In a five-pin lock cylinder, this pin rides on the key's shallowest cut, 0.8 mm above the plug's axis, and must end at the joint between the 11.96 mm plug and its 12 mm bore so that the plug can turn. It slides in 3 mm chambers in plug and body, under a flat-ended driver pressed down by less than 1 N. The cut has a 1.4 mm flat and 100° flanks. The plug can stand up to 0.1 mm off endwise, and the pin must still pass into the body's chamber as the key is drawn. Two per lock make 100,000 a year; the keyway brings in dust and gets only dry lubricant.

Length is what matters here: 5.08 mm puts the top 5.88 mm above the axis, 0.1 mm under the plug's surface. A square-edged top would still foul, since its edge would lie √(5.88² + 1.47²) = 6.06 mm from the axis, outside the 6 mm bore radius. A 0.5 mm crown, with a slim cone below it, brings the edge in to 5.94 mm.

The cone takes 0.15 mm off the radius over 0.55 mm of length. It is there for the longer key pins, which share this top and rise further into the body's chamber. The key's crest is 1 mm above the axis, so this pin rises only 0.2 mm: its cone stays in the plug, and the crown alone leads it in when the plug stands off endwise. The body is 2.94 mm across, 0.03 mm clear a side.

The point is a 90° cone with a 0.8 mm flat. It sits on the floor of the cut without touching the flanks and climbs them as the key moves.

All this is turned in one go on an automatic lathe from free-cutting brass C360, then tumbled.

The part in CadQuery (millimetres):

```python
"""Short key pin."""

import cadquery as cq

CODE = (3, 1, 3, 5, 3)
PIN_D = 2.94
PIN_TIP_D = 0.8
PIN_CROWN, PIN_LEAD, PIN_LEAD_L = 0.5, 0.15, 0.55  # the slim cone leads longer key pins into the body's chamber; here it stays in the plug
SHEAR_LINE = 5.88
FIRST_ROOT, CUT_STEP, CUT_DEPTHS = 0.8, 0.5, 5  # 2,300 codes, with neighbours three steps apart at most
CUT_ROOT = {n + 1: FIRST_ROOT - n * CUT_STEP for n in range(CUT_DEPTHS)}
SHORT = min(CODE)


def key_pin_profile(number):
    """From its point; the top is led in and crowned."""
    r, tip, length = PIN_D / 2, PIN_TIP_D / 2, SHEAR_LINE - CUT_ROOT[number]
    return [
        (0, 0),
        (tip, 0),
        (r, r - tip),
        (r, length - PIN_CROWN - PIN_LEAD_L),
        (r - PIN_LEAD, length - PIN_CROWN),
        (r - PIN_LEAD - PIN_CROWN, length),
        (0, length),
    ]


def make_key_pin(number):
    return cq.Workplane("XZ").polyline(key_pin_profile(number)).close().revolve(360, (0, 0), (0, 1))


result = make_key_pin(SHORT)
```
